We need a threaded end for steel tube of 19 mm outside diameter and 1 mm wall. It goes in the foot of every upright and every leg of a kitchen trolley, eight to a trolley, so 240,000 a year.

Take its outer seating face as datum. In an upright, that face clamps a 1 mm tray floor with a 9 mm hole, and an M8 stud comes 12 mm in. In a leg, a castor's 14 mm hexagon seats on it and an M8 stem comes 15 mm in. Either thread needs at least 8 mm of full engagement. The joint passes 11.5 N m of bending into the tube, under some 4 kN of preload. The saw may leave the tube's end 1 degree off square, and nothing may stand proud of the seating face or the tube's outside.

At this number it pays to cold head the piece from C10C, which forms and welds well, and then tap it.

A 19 mm flange, 3 mm thick, butts against the tube's end. The joint is TIG welded all round with filler, through the whole 1 mm wall, so the seam is as strong as the tube. Its bead stands proud of the tube's outside, so it is then dressed flush. The flange's thickness keeps the seam off the seating face. One degree off square opens a gap of 0.3 mm, which the filler bridges.

Behind the flange a 16.6 mm spigot enters the 17 mm bore with 0.2 mm a side. It centres the nut and backs the weld's root. Its own root radius is also 0.2 mm, so it doesn't hold the tube off the flange.

The nut is 10 mm long. A 0.75 mm lead at the mouth leaves 9.25 mm of thread, and the hole runs right through, so the longer stud and stem can pass.

The model, in CadQuery:

```python
"""Tube nut M8."""

import cadquery as cq

TUBE_D = 19
FLANGE_T, SPIGOT_D = 3, 16.6  # the flange keeps the seam off the seating face, and the spigot backs its root
NUT_L = 10
LEG_THREAD = 8
NUT_LEAD, END_R = 0.75, 0.5
ROOT_R = 0.2  # at the spigot's root, within its play: the tube's whole end lies on the flange


def tube_end(length):
    """A flange that seats on z = 0, and above it a spigot for the tube."""
    return (
        cq.Workplane("XZ")
        .moveTo(0, 0)
        .lineTo(TUBE_D / 2 - END_R, 0)
        .tangentArcPoint((END_R, END_R))
        .lineTo(TUBE_D / 2, FLANGE_T)
        .lineTo(SPIGOT_D / 2 + ROOT_R, FLANGE_T)
        .tangentArcPoint((-ROOT_R, ROOT_R))
        .lineTo(SPIGOT_D / 2, length - END_R)
        .tangentArcPoint((-END_R, END_R))
        .lineTo(0, length)
        .close()
        .revolve(360, (0, 0, 0), (0, 1, 0))
    )


thread = LEG_THREAD

result = (
    tube_end(NUT_L)
    .faces("<Z")
    .workplane(origin=(0, 0, 0))
    .cskHole(thread, thread + 2 * NUT_LEAD, 90)
)
```
